- The owner opens this to change a robotic mower's battery. It closes an opening of 131 x 83 mm in the flat underside of the housing.
- Datum: middle of the opening, on that underside; z up.
- Six 3.9 mm thread-forming screws enter the housing at (±75, ±30) and (0, ±51).
- A foam gasket, 162.8 x 110.8 x 3 mm, lies between hatch and housing and needs about a third of squeeze. It has notches 8 mm wide at the screws.
- The battery's underside is at z = 0.4 and rests on the foam.
- Ground clearance: nothing below z = −10.
- Worst load: the 8 kg mower grounded on a stone, 78 N at the middle.
- Hose water, wet grass, stones thrown by the blades.
- 20,000 a year.

The squeeze must not depend on how hard the owner turns the screws. So the hatch is a shallow tray: its rim and six bosses land on the housing and leave 1.9 mm for the 3 mm foam, a squeeze of 37%.

The tray is 168 x 116 mm, which puts its rim just outside the gasket. The bosses are 7.4 mm across and fit the gasket's notches, with 4.3 mm clearance holes.

The floor is 2.5 mm of PP-GF30, moulded. For the stone I count only a 50 mm strip between the two middle screws, 102 mm apart: 78 × 102 / 4 = 1,990 N mm over 52 mm³ gives 38 MPa, about half of what the material breaks at.

It hangs 4.4 mm below the housing. The outer walls lean in by 3° and the lower edge has a 1.5 mm radius, so that grass and stones slide off.

CAD program (build123d, mm):

```python
"""Hatch. Closes the battery pocket; z = 0 is the housing's underside"""

import math
from build123d import *

THIN = 2.5
DRAFT = 1.5
FINE_DRAFT = 0.6
CLEAR_D = 4.3
HATCH_SIZE, HATCH_R, HATCH_SCREW_X, HATCH_SCREW_Y, HATCH_GAP = (168, 116), 12, 75, (30, 51), 1.9


def tan(degrees):
    return math.tan(math.radians(degrees))


def both(*points):
    """The points of one side, and their mirror images."""
    return [(side * x, *rest) for x, *rest in points for side in (1, -1)]


def turned(*points):
    """A profile of (radius, z) points, revolved about z; a third number rounds that corner."""
    with BuildPart() as body:
        with BuildSketch(Plane.XZ) as profile:
            Polygon(*[p[:2] for p in points], align=None)
            for r, z, corner in (p for p in points if len(p) == 3):
                fillet(profile.vertices().sort_by_distance((r, z))[0], corner)
        revolve(axis=Axis.Z)
    return body.part


def peg(d, z0, z1, draft=FINE_DRAFT):
    """A round boss or hole, d across at z0, that narrows toward z1 by its draft."""
    return turned((0, z0), (d / 2, z0), (d / 2 - abs(z1 - z0) * tan(draft), z1), (0, z1))


def drafted(sketch, z0, z1, draft=DRAFT):
    """A sketch, true to size at z0, extruded to z1 and narrowing by its draft."""
    with BuildPart() as body:
        for face in sketch.faces():
            extrude(Pos(0, 0, z0) * face, amount=abs(z1 - z0), dir=(0, 0, math.copysign(1, z1 - z0)), taper=draft)
    return body.part


def pad(size, radius, grow=0.0):
    """A rectangle with round corners."""
    with BuildSketch() as plan:
        RectangleRounded(size[0] + 2 * grow, size[1] + 2 * grow, radius + grow)
    return plan.sketch


def hatch_holes():
    """About the hatch's middle: two on each short side, and one on each long side."""
    near, far = HATCH_SCREW_Y
    return [*both((HATCH_SCREW_X, -near), (HATCH_SCREW_X, near)), (0, -far), (0, far)]


with BuildPart() as hatch:
    add(drafted(pad(HATCH_SIZE, HATCH_R), 0, -HATCH_GAP - THIN, 3))
    fillet(hatch.edges().group_by(Axis.Z)[0], 1.5)
    add(drafted(pad(HATCH_SIZE, HATCH_R, -2.2), -HATCH_GAP, 1, -DRAFT), mode=Mode.SUBTRACT)
    with Locations(*hatch_holes()):
        add(peg(7.4, -HATCH_GAP - 1, 0, DRAFT))
        Cylinder(CLEAR_D / 2, 12, mode=Mode.SUBTRACT)

result = hatch.part
```
